Near each nose of a driverless tug a cross wall closes the frame and carries the equipment there. Heights are from the floor, y from the centre line.

- Stands on a plate whose top is at z = 105, between side walls with inner faces at y = ±219.
- Supports the nose of a plastic cover, whose underside is at z = 252.5 here. The cover's lower edge is at z = 152, and its inside is at y = ±215 there and ±210 at the top.
- Cover leads cross above the wall within y = ±155, from z = 190 up. The scanner's angled plug, 11 across, crosses at y = 0, from z = 187.5 up.
- A connector box sits on the inner face: M4 screws at y = ±50, z = 160, flush outside.
- A scanner bracket on the outer face: M4 at y = ±25, z = 175.
- An M12 lifting screw passes at y = 50, z = 122. It runs in the thread of a 12 mm block, welded behind and standing on the plate, and pulls it inward with 2.6 kN. Screwed home, its head stops on the outer face.
- 200 a year.

The wall has to be full width at the bottom, low in the middle and high at the sides, which a laser cuts from one flat S235 plate, 4 mm thick.

Two horns, 40 wide at y = 165 to 205, rise to z = 252, 0.5 short of the cover, and bear its nose once it gives that much. Between them the edge drops to z = 185, so the leads pass over it. At z = 147, 5 below the cover's lower edge, the outline steps in from 219 to 205 to go up inside the cover.

The scanner bracket's holes are tapped M4. The connector box's holes are countersunk from outside.

The lifting screw passes through a 13.5 hole, clear of its M12 thread, and its head stops on the face round it. The block behind carries the thread and, welded to wall and plate, spreads the 2.6 kN over both.

CAD program (CadQuery, mm):

```python
"""End wall, drawn flat as seen from outside: x is the distance from the centre line (the brief's y), y the height above the floor.

z = 0 is the inner face, z = 4 the outer.
"""

import cadquery as cq

CLEAR = {3: 3.4, 4: 4.5, 5: 5.5, 6: 6.6, 8: 9, 10: 11, 12: 13.5}
SINK = 2.24  # ISO 10642 head, in screw diameters
WALL_Y, WALL_T = 223, 4
INSIDE_Y = WALL_Y - WALL_T
END_T = 5
END_WALL_T = 4
END_WALL_TOP = 185
CASTOR_H = 100
END_Z = CASTOR_H + END_T
COVER_HEM = 152
HORN_Y, HORN_Z = (165, 205), 252  # the end wall's two horns bear the cover's nose
SCANNER_FIXINGS = [(-25, 175), (25, 175)]
JACK = (12, 90)
JACK_Y = 50
JACK_Z = 122
END_BOX_Z = 160
END_BOX_SCREWS = (-50, 50)


def plate(points, thickness):
    """A plate whose outline runs through (x, y) or (x, y, corner radius)."""
    body = cq.Workplane("XY").polyline([p[:2] for p in points]).close().extrude(thickness)
    for x, y, radius in [p for p in points if len(p) > 2]:
        corner = cq.selectors.NearestToPointSelector((x, y, thickness / 2))
        body = body.edges("|Z").edges(corner).fillet(radius)
    return body


def both_ways(half):
    """A half outline and its mirror image across x = 0."""
    return half + [(-p[0], *p[1:]) for p in reversed(half)]


inner, outer = HORN_Y
half = [(INSIDE_Y, END_Z), (INSIDE_Y, COVER_HEM - 5), (outer, COVER_HEM - 5, 3), (outer, HORN_Z, 5), (inner, HORN_Z, 5), (inner, END_WALL_TOP, 8)]
wall = (
    plate(both_ways(half), END_WALL_T)
    .faces(">Z")
    .workplane(origin=(0, 0, 0))
    .pushPoints([(y, END_BOX_Z) for y in END_BOX_SCREWS])
    .cskHole(CLEAR[4], SINK * 4, 90)
    .pushPoints(SCANNER_FIXINGS)
    .hole(4)
    .pushPoints([(JACK_Y, JACK_Z)])
    .hole(CLEAR[JACK[0]])
)

result = wall
```
